Background: an instrument's user turns this knob to set a volume and presses it to start. Heights count outward from the panel's face, on the shaft's axis.

Requirements:
- Shaft: 6 mm, knurled over its last 7 mm, ending at 10.5 mm. The knob is pushed on and must hold without a screw.
- A press moves shaft and knob 0.5 mm inward, at up to 5 N. The knob must touch nothing.
- A round kerb, about 10.6 mm across and 2 mm high, surrounds the shaft against spills. It must stay covered.
- Touch keys begin 25 mm from the axis and the display 25.5 mm; fingers need room between.
- Detents take 15 N·mm to turn through, in wet gloves.
- Wiped with 70% ethanol.
- 3,000 a year.

At 33 mm across, the knob needs only 15 / 16.5 = 0.9 N at its rim for each detent, and it leaves 8.5 mm to the nearest key. Sixteen shallow flutes give wet gloves a hold.

It is injection moulded in ABS as a hollow cap, so its outer walls stay at about 2 to 2.5 mm and the top doesn't sink as a solid knob's would. The hub's wall is 1.7 mm at its root, more than the usual 60% of the 2.2 mm top, so a faint ring may show above it; a matt texture on the top hides that. The outside leans 4°, which releases it from the mould. Inside corners are rounded to 1.1 mm.

The hub's bore is 5.7 mm, so the 6 mm knurl bites in and no screw is needed. A wider mouth starts it on the shaft. The bore is closed 9.5 mm above the knob's foot. With the shaft's end touching there, the foot stands 1 mm off the panel, and 0.5 mm when pressed.

The hub stops 2 mm short of the foot. That leaves 1 mm over the kerb, or 0.5 mm when pressed, and the cap hides the kerb completely.

The model, in build123d:

```python
"""Dial. Heights count from its foot, which stands 1 mm off the panel's face."""

from math import radians, tan
from build123d import *

DRAFT, WALL = 0.6, 2.2
INSIDE_R = WALL / 2
DIAL_D = 33
DIAL_H = 12
DIAL_GAP = 1
DIAL_FLUTES = 16
MAIN_DEPTH = 9.5
SHAFT_D, KNURL_BITE, SHAFT_L = 6, 0.3, 20  # EC11 encoder
CUT = Mode.SUBTRACT


def turned(*profile):
    """A solid of revolution about z."""
    with BuildPart() as p:
        with BuildSketch(Plane.XZ):
            Polygon(*profile, align=None)
        revolve(axis=Axis.Z)
    return p.part


def ring(bore, d, z0, z1):
    return turned((bore / 2, z0), (d / 2, z0), (d / 2, z1), (bore / 2, z1))


def spindle(outline, *grooves):
    with BuildPart() as p:
        add(turned((0, outline[0][1]), *outline, (0, outline[-1][1])))
        for r, z0, z1 in grooves:
            add(ring(2 * r, 50, z0, z1), mode=CUT)
    return p.part


def pin(d, length, draft=DRAFT):
    """A round body or core pin: d at z = 0, and wider toward z = length, or narrower if draft is negative."""
    return spindle([(d / 2, 0), (d / 2 + abs(length) * tan(radians(draft)), length)])


def coved(room):
    """The hollow of a moulding, rounded where its walls meet its ceiling."""
    with BuildPart() as p:
        add(room)
        fillet(p.edges().group_by(Axis.Z)[-1], INSIDE_R)
    return p.part


ceiling, hub, bore = SHAFT_L - MAIN_DEPTH - DIAL_GAP, 2, (SHAFT_D - KNURL_BITE) / 2
with BuildPart() as p:
    add(pin(DIAL_D, DIAL_H, -4))
    chamfer(p.edges().group_by(Axis.Z)[-1], 1.2)
    with PolarLocations(DIAL_D / 2 + 4.1, DIAL_FLUTES, start_angle=180 / DIAL_FLUTES):
        add(spindle([(4.6, 1.5), (5.5, DIAL_H)]), mode=CUT)
    add(coved(pin(DIAL_D - 2 * WALL - 0.6, ceiling + 0.3, -4) - Pos(0, 0, hub) * pin(9, DIAL_H)), mode=CUT)
    with Locations((0, 0, hub)):
        add(spindle([(SHAFT_D / 2 + 0.3, 0), (bore, 1), (bore, ceiling - hub)]), mode=CUT)

result = p.part
```
